- Carries one toy-sized wind turbine in front of a model's mast. The turbine is turned by hand and must then stay put.
- The turbine runs on a shoulder screw: 4 mm shoulder, 6 mm long, with an M3 thread 4 mm long. An O-ring of 4 mm bore and 2 mm cord is squeezed against the front face.
- Datum: that front face. The mast's top tube, 6 x 1 mm aluminium, crosses 11 mm behind it.
- Two of the three sit at the tube's ends, on its axis; the third sits on top, 6.5 mm above the axis.
- Loads: 0.1 N of wind and about 0.05 N m of friction.
- Outdoor-type damp and splashes; three a year.

The front face has to support an O-ring that is 8 mm across, so the piece is an 8 mm round bar. It is turned in 6061-T6, which welds to the mast's tube, and parted off at 18 mm. That puts the tail 7 mm behind the tube's axis, with room for the weld on both sides. The tail's edge has a 2 mm radius.

The M3 thread is 5.5 mm deep for a 4 mm screw, so the shoulder seats before the screw bottoms. The drill's full width stops at 7.5 mm, and its 118° point at 8.25 mm. The tube begins 8 mm behind the face, so the point ends 0.25 mm past the tube's near edge, but at least 2.75 mm of bar stays between hole and tube.

Welding heat would distort a small thread, so it is cut after the mast is welded. The wind load is too small to decide any size. The same piece serves all three places, since the tube carries the notches.

The part in build123d (millimetres):

```python
"""Nacelle."""

from build123d import *

NACELLE_D = 8
NACELLE_LENGTH = 18
NACELLE_TAIL = 2
SHOULDER_THREAD = (3, 4)
NACELLE_TAP, NACELLE_DRILL = 5.5, 7.5
DOWN = (Align.CENTER, Align.CENTER, Align.MAX)

with BuildPart() as part:
    Cylinder(NACELLE_D / 2, NACELLE_LENGTH, align=DOWN)
    fillet(part.edges().sort_by(Axis.Z)[0], NACELLE_TAIL)
    Hole(SHOULDER_THREAD[0] / 2, NACELLE_TAP)
    Hole(2.5 / 2, NACELLE_DRILL)

result = part.part
```
